Fitters watch the index worm of our hobbing machine through a window in its housing, and the worm runs in mineral oil. We need the seal between the housing and the pane.

The opening in the housing is 250 × 95 mm with 8 mm corner radii, in a flat milled face. The acrylic pane is 262 × 107 × 4 mm, also with 8 mm corners. An iron frame holds it in a recess 262.5 × 107.5 mm and 6.4 mm deep. The frame is screwed down until it meets the housing's face, so pane and seal share that depth.

The oil has no pressure beyond its own head, 95 mm at most. The seal must not cover any of the opening before it is squeezed. The window is taken apart only for cleaning. We build 20 machines a year with one window each.

A flat ring is enough here, since the oil presses with less than 1 kPa (0.095 m × 900 kg/m³ × 9.81 = 0.8 kPa). I cut it by laser from NBR sheet, which stands mineral oil and needs no mould for 20 pieces a year.

The outline is that of the pane, 262 × 107 mm, so the frame's recess centres it with 0.25 mm to spare on each side. The hole matches the 250 × 95 mm opening. That leaves a band 6 mm wide under the pane's edge.

The thickness is the real choice. The recess leaves 6.4 − 4 = 2.4 mm for the seal, so a 3 mm sheet is squeezed by 0.6 mm, or 20%. The frame stops on the housing, so tightening its screws harder can't crush the rubber further or load the acrylic more.

The model, in build123d:

```python
"""Window gasket."""

from build123d import *

HERE = Location()
CUT = Mode.SUBTRACT
WINDOW = (300, 145)
WINDOW_RIM = 25
GASKET_T = 3
PANE = [size - 2 * WINDOW_RIM + 12 for size in WINDOW]


def pad(size, span, at=HERE, r=0, mode=Mode.ADD):
    """A rectangle about a place, over span along its z axis."""
    solid = Solid.make_box(*size[:2], span[1] - span[0], Plane((-size[0] / 2, -size[1] / 2, span[0])))
    add((solid.fillet(r, solid.edges().filter_by(Axis.Z)) if r else solid).moved(at), mode=mode)


with BuildPart() as gasket:
    pad(PANE, (0, GASKET_T), r=8)
    pad([size - 2 * WINDOW_RIM for size in WINDOW], (0, GASKET_T), r=8, mode=CUT)

result = gasket.part
```
